We need a removable cap over the encoder at the back of a servo motor. It seats on the housing's shoulder, call that z 0, rearward positive. From there a 76.94 mm neck stands 5 mm high, with an O-ring 74 x 1.5 in a groove 74.6 across its floor, from z 1 to 3.

Four M4 x 20 screws enter the neck's end face at radius 33, at 45 degrees to the vertical, each with a copper sealing washer 4 x 7 x 1 under its head. The encoder is 50 mm in diameter and ends at z 47 with its centre screw; its leads bend back within z 55. The whole cap must end before z 90 and stay inside a 91 mm width.

It carries no load beyond knocks and its screws. It must keep out dust and splashes to IP54, and a fitter must be able to free it from a greased, stuck seal. 6,000 a year.

A deep cup with four screw tubes inside suits die casting in A380, with only the rim, seal bore and tube ends turned afterwards. It is 62 long with a 4 mm floor, so 58 mm is free for encoder and leads. Outside it tapers from 83 to 80 mm.

The bore is 77 mm, which squeezes the O-ring to 1.2 mm, a fifth. It is 5.3 deep over a 5 mm neck, so the screw tubes stand 0.3 clear and only the rim bears. If the tubes touched first, the rim would gape.

The screws sit in wells with seats at z 17, so short screws do. Their holes open into the cap inside the O-ring, so the copper washers must go in to keep splashes out. The wells widen toward the outside so that their cores pull, and the screw holes are cored too and need no drilling. Two notches in the rim, 8 wide and 1.5 deep, take a screwdriver to break the seal. The outside is painted.

CAD program (FreeCAD, mm):

```python
"""Encoder cover."""

import math

import FreeCAD as App
import Part
from FreeCAD import Vector

FLANGE = 89
COVER_L = 62
CORE_DRAFT = 1.3
STOCK = 0.5  # on the cast faces that are machined
CLEAR = {3: 3.4, 4: 4.5, 5: 5.5}
NECK_D = 77
NECK_H = 5
WALL = 4
COVER_D, COVER_END_D, COVER_WALL = 83, 80, WALL
COVER_SCREW_R, COVER_SEAT, COVER_WELL_D = 33, 17, 8
COVER_RELIEF = 0.3  # the screw tubes stand clear of the housing, so that only the rim bears
COVER_BORE_L = NECK_H + COVER_RELIEF
PRY_R, PRY_W, PRY_DEEP = 39.7, 8, 1.5  # two notches in the rim

ORIGIN, X, Z = Vector(0, 0, 0), Vector(1, 0, 0), Vector(0, 0, 1)


def polar(r, angle):
    return r * math.cos(math.radians(angle)), r * math.sin(math.radians(angle))


DIAGONALS = (45, 135, 225, 315)
COVER_SCREWS = [polar(COVER_SCREW_R, a) for a in DIAGONALS]


def corner_arcs(corners):
    """Start, middle and end of the arc at each corner; the corner itself where it is sharp."""
    points, arcs = [Vector(c[0], c[1], 0) for c in corners], []
    for k, (corner, p) in enumerate(zip(corners, points)):
        r = corner[2] if len(corner) > 2 else 0
        if not r:
            arcs.append([p])
            continue
        a, b = (points[k - 1] - p).normalize(), (points[(k + 1) % len(points)] - p).normalize()
        half = a.getAngle(b) / 2
        middle = (a + b).normalize()
        arcs.append([p + a * (r / math.tan(half)), p + middle * (r / math.sin(half) - r), p + b * (r / math.tan(half))])
    return arcs


def outline(corners):
    arcs, edges = corner_arcs(corners), []
    for arc, following in zip(arcs, arcs[1:] + arcs[:1]):
        if len(arc) == 3:
            edges.append(Part.Arc(*arc).toShape())
        edges.append(Part.LineSegment(arc[-1], following[0]).toShape())
    return Part.Wire(edges)


def revolved(*corners):
    """Half a section (r, z), revolved about z."""
    section = Part.Face(outline(corners)).rotated(ORIGIN, X, 90)
    return section.revolve(ORIGIN, Z, 360)


def tube_outline(z):
    """A screw tube at height z, joined to the wall on the +x side."""
    r = 11.4 / 2 + (z - COVER_BORE_L + STOCK) * math.tan(math.radians(CORE_DRAFT))
    x1, x2 = COVER_SCREW_R, COVER_SCREW_R + 8
    return Part.Wire([
        Part.LineSegment(Vector(x1, -r, z), Vector(x2, -r, z)).toShape(),
        Part.Arc(Vector(x2, -r, z), Vector(x2 + r, 0, z), Vector(x2, r, z)).toShape(),
        Part.LineSegment(Vector(x2, r, z), Vector(x1, r, z)).toShape(),
        Part.Arc(Vector(x1, r, z), Vector(x1 - r, 0, z), Vector(x1, -r, z)).toShape(),
    ])


def notch_outline(height):
    """A pry notch at a height above the cast rim, drafted by 5 degrees."""
    d = height * math.tan(math.radians(5))
    x1, x2, y, r = PRY_R + d, PRY_R + 6 - d, PRY_W / 2 - d, 1 - d
    wire = outline([(x1, -y, r), (x2, -y, r), (x2, y, r), (x1, y, r)])
    return wire.translated(Vector(0, 0, height - STOCK))


def sharp_edges(room):
    """The outer edges of a cored room along its screw tubes: the casting's inside corners."""
    edges = []
    for edge in room.Edges:
        c = edge.CenterOfMass
        at_tube = min(abs(c.x), abs(c.y)) > 15
        at_floor = c.z > COVER_L - COVER_WALL - 2
        at_wall = math.hypot(c.x, c.y) > 36
        if c.z > 0 and at_tube and (at_floor or at_wall):
            edges.append(edge)
    return edges


def encoder_cover_casting():
    floor = COVER_L - COVER_WALL

    # room with four screw tubes, which the bore later cuts to length
    room = revolved((0, -STOCK), (NECK_D / 2 - 0.3, -STOCK), (COVER_END_D / 2 - COVER_WALL - 0.2, floor, 1.5), (0, floor))
    tube = Part.makeLoft([tube_outline(-1), tube_outline(COVER_L)], True, True)
    room = room.cut([tube.rotated(ORIGIN, Z, a) for a in DIAGONALS]).removeSplitter()
    room = room.makeFillet(0.8, sharp_edges(room))

    casting = revolved((0, -STOCK), (COVER_D / 2, -STOCK), (COVER_END_D / 2, COVER_L, 1.5), (0, COVER_L))
    casting = casting.cut(room)
    for x, y in COVER_SCREWS:
        well = Part.makeCone(COVER_WELL_D / 2 - 0.2, COVER_WELL_D / 2 + 0.9, COVER_L - COVER_SEAT, Vector(x, y, COVER_SEAT))
        hole = Part.makeCone(CLEAR[4] / 2 + 0.7, CLEAR[4] / 2 + 0.1, COVER_SEAT - COVER_BORE_L + STOCK, Vector(x, y, COVER_BORE_L - STOCK))
        casting = casting.cut(well).cut(hole)

    notch = Part.makeLoft([notch_outline(0), notch_outline(PRY_DEEP + STOCK)], True, True)
    return casting.cut(notch).cut(notch.rotated(ORIGIN, Z, 180))


bore = NECK_D / 2
cover = encoder_cover_casting()
cover = cover.cut(revolved((0, -1), (FLANGE, -1), (FLANGE, 0), (bore + 0.4, 0), (bore, 0.9), (bore, COVER_BORE_L), (0, COVER_BORE_L)))

result = cover.removeSplitter()
Part.show(result)
```
